The pilot's camera sits in a recess under a drone's nose, and its view must be adjustable up and down once, at assembly. We need the mount, 400 a year.

Datum: the camera's centre; x across, y aft, z up. The camera tilts about an M3 thread in each end, at y = 6, z = 0, and is 92 mm wide there. Its front plate is 100 mm wide and ends at y = -6. The recess has a flat roof at z = 28, which reaches to x = ±48 and then slopes down to walls at ±56. Its back wall is at y = 22. The roof has two 3.4 mm holes at x = ±30, y = 6.

The camera weighs 66 g with its lamps and must keep its angle in the motors' vibration. Dust, spray and the washing hose reach it from below.

A light camera held at both ends and tilted between them calls for a U of sheet metal. I cut it by laser from 2 mm 5052, which bends well and bears the wet, and bend it twice; it is anodised.

The legs stand 92 mm apart inside, so the M3 screws draw them onto the camera's ends, and the grip of the two faces holds the angle. Outside it measures 96 mm, just the flat part of the roof. The rounded bends keep its corners off the slopes.

The strip is 16 mm wide, centred on y = 6. It therefore ends at y = -2, 4 mm behind the camera's front plate, and 8 mm ahead of the back wall. The legs end 8 mm below the tilt axis, which leaves metal all round their 3.4 mm holes.

Two more 3.4 mm holes in the web match those in the roof.

The part in CadQuery (millimetres):

```python
"""Camera yoke."""

import cadquery as cq

CLEAR = {3: 3.4, 4: 4.5, 5: 5.5, 6: 6.6, 8: 9}
SHEET_T = 2
CAMERA_Z = 534
CAMERA_W = 100
RECESS_TOP = 562
CAMERA_SCREWS_X = (-30, 30)

SHEET_R = 2

CAMERA_YOKE_W, CAMERA_YOKE_END = 16, -8


def block(half, top, radius):
    """A block as wide as the yoke, from its ends up to top, with rounded upper corners."""
    return (
        cq.Workplane("XY", origin=(0, 6, CAMERA_YOKE_END))
        .box(2 * half, CAMERA_YOKE_W, top - CAMERA_YOKE_END, centered=(True, True, False))
        .edges("|Y and >Z")
        .fillet(radius)
    )


half, top = CAMERA_W / 2 - 4 + SHEET_T, RECESS_TOP - CAMERA_Z
yoke = block(half, top, SHEET_R + SHEET_T).cut(block(half - SHEET_T, top - SHEET_T, SHEET_R))

pivot = cq.Workplane("YZ", origin=(0, 6, 0)).circle(CLEAR[3] / 2).extrude(CAMERA_W, both=True)
screws = (
    cq.Workplane("XY", origin=(0, 6, top - 1.5 * SHEET_T))
    .pushPoints([(x, 0) for x in CAMERA_SCREWS_X])
    .circle(CLEAR[3] / 2)
    .extrude(2 * SHEET_T)
)

result = yoke.cut(pivot).cut(screws)
```
